In the middle of a drone, one conductor collects the negative side of four battery packs and shares it among twelve motors.

- Datum: ring centre, angles from the first arm.
- Connectors at radius 52: arms every 60° from 0°, packs at 30°, 150°, 210°, 330°, electronics at 270°. Each has an M4 screw from above and a 12 mm contact face.
- Insulating M4 posts below, at radius 52, at 75°, 195°, 315°.
- The positive conductor starts at radius 74.5, a 12 mm case boss stands at the centre.
- 405 A in hover; with one pack lost, 135 A from each of the rest. In bursts at twice the hover thrust 1180 A, 295 A from each of the four packs.
- Damp air, vibration. 60 a year.

A closed ring gives every motor two ways to every pack, so losing one pack starves no arm. I cut it by laser from 4 mm copper, drill and tap it, and tin it so the contact faces stay clean in damp air.

It is 15 mm wide, from radius 44.5 to 59.5, so each 12 mm contact lies fully on metal. It stays 15 mm from the positive conductor.

At a post's hole 10.5 × 4 mm is left, 42 mm². Even if a pack's whole 135 A went one way round, that is 3.2 A/mm², which is modest for copper. In a burst a pack's 295 A would make it 7.0 A/mm², which warms the copper there by about 0.3 °C a second, so bursts of some seconds do no harm. The 4 mm thickness also gives the eleven M4 threads more than five turns, so no loose nuts are needed under the ring.

The part in build123d (millimetres):

```python
"""Minus ring."""

import math
from collections import namedtuple
from build123d import *

ARMS = range(0, 360, 60)
BUS_RINGS = {"Minus ring": 52, "Plus ring": 82}
BUS_W = 15
BUS_T = 4
BUS_POSTS = (75, 195, 315)
PACK_FEEDS = (30, 150, 210, 330)
MODULE_FEED = 270
BUS_TAPS = (*ARMS, *PACK_FEEDS, MODULE_FEED)
PITCH = {3: 0.5, 4: 0.7, 5: 0.8, 6: 1}
CLEAR = {3: 3.4, 4: 4.5, 5: 5.5, 6: 6.6}
CUT = Mode.SUBTRACT
Z = Vector(0, 0, 1)


def sin(a):
    return math.sin(math.radians(a))


def cos(a):
    return math.cos(math.radians(a))


def turned(x, y, a):
    return x * cos(a) - y * sin(a), x * sin(a) + y * cos(a)


Bore = namedtuple("Bore", "at along d depth kind", defaults=["drill"])      # kind: drill, ream, or tap with depth of thread


def drill(bores):
    """Takes the holes out of the piece that is being built. A thread is drilled two pitches deeper."""
    shapes = []
    for b in bores:
        start = Plane(origin=Vector(b.at) - Vector(b.along) * 0.5, z_dir=b.along)
        hole = Solid.make_cylinder(b.d / 2, b.depth + 0.5, start)
        shapes.append(hole + Solid.make_cylinder((b.d - PITCH[b.d]) / 2, b.depth + 0.5 + 2 * PITCH[b.d], start) if b.kind == "tap" else hole)
    add(shapes, mode=CUT)


def down(points, d, t, kind="drill"):
    return [Bore((x, y, t), -Z, d, t, kind) for x, y in points]


def round_arms(points, angles=ARMS):
    return [turned(x, y, a) for a in angles for x, y in points]


def bus_holes(r):
    return down(round_arms([(r, 0)], BUS_TAPS), 4, BUS_T, "tap") + down(round_arms([(r, 0)], BUS_POSTS), CLEAR[4], BUS_T)


r = BUS_RINGS["Minus ring"]

with BuildPart() as ring:
    with BuildSketch():
        Circle(r + BUS_W / 2)
        Circle(r - BUS_W / 2, mode=CUT)
    extrude(amount=BUS_T)
    drill(bus_holes(r))

result = ring.part
```
